Design the piece that holds a NEMA 17 stepper (four M3 on a 31 mm square, 22 mm pilot 2 mm high, 0.45 N·m) in line with a worm in an inspection robot's head. It stands on the outer face of the worm's bearing wall, which is 7 mm thick; the M3 × 35 screws come through that wall and reach at most 4.5 mm into the motor. From that face, a coupling 16 mm in diameter runs from 2 to 20 mm, with set screws at 7 and 16 mm, and the motor's 12.5 mm shaft must fill its outer half, from 11 mm on. A 22 mm ball bearing lies flush in the wall, with nothing else to stop it coming out under 200 N of worm thrust. Each robot has two, so 240 a year.

Three lengths meet here. At 24 mm long, the block puts the end of the motor's shaft 11.5 mm from the wall, within half a millimetre of the coupling's outer half. The screws then reach 35 - 7 - 24 = 4 mm into the motor.

The bearing needs a stop. A 2 mm lip at the foot, with a 17 mm hole, lies on the bearing's outer ring and passes 200 N on to the four screws, 50 N each. Above the lip the bore opens to 22 mm, which takes the motor's pilot and leaves 3 mm round the coupling.

A 14 mm hole in one side spans 5 to 19 mm, so a key reaches both set screws with the motor in place. The outside is a 42 mm square like the motor's, milled from 6061-T6 with R4 corners. Aluminium also leads some of the motor's heat away.

CAD program (CadQuery, mm):

```python
"""Motor mount."""

import cadquery as cq

CLEAR = {3: 3.4, 4: 4.5, 5: 5.5, 6: 6.6, 8: 9}


def four(x, y):
    return [(i * x, j * y) for i in (-1, 1) for j in (-1, 1)]


MOUNT_L = 24
STEPPER = 42
STEPPER_PILOT = 22
STEPPER_HOLES = four(15.5, 15.5)


def make_motor_mount():
    mount = (
        cq.Workplane("XY")
        .box(STEPPER, STEPPER, MOUNT_L, centered=(True, True, False))
        .edges("|Z")
        .fillet(4)
        .faces(">Z")
        .workplane(origin=(0, 0, MOUNT_L))
        .cboreHole(17, STEPPER_PILOT, MOUNT_L - 2)
        .pushPoints(STEPPER_HOLES)
        .hole(CLEAR[3])
    )
    side_hole = cq.Workplane("YZ", origin=(0, 0, MOUNT_L / 2)).circle(14 / 2).extrude(STEPPER)
    return mount.cut(side_hole)


result = make_motor_mount()
```
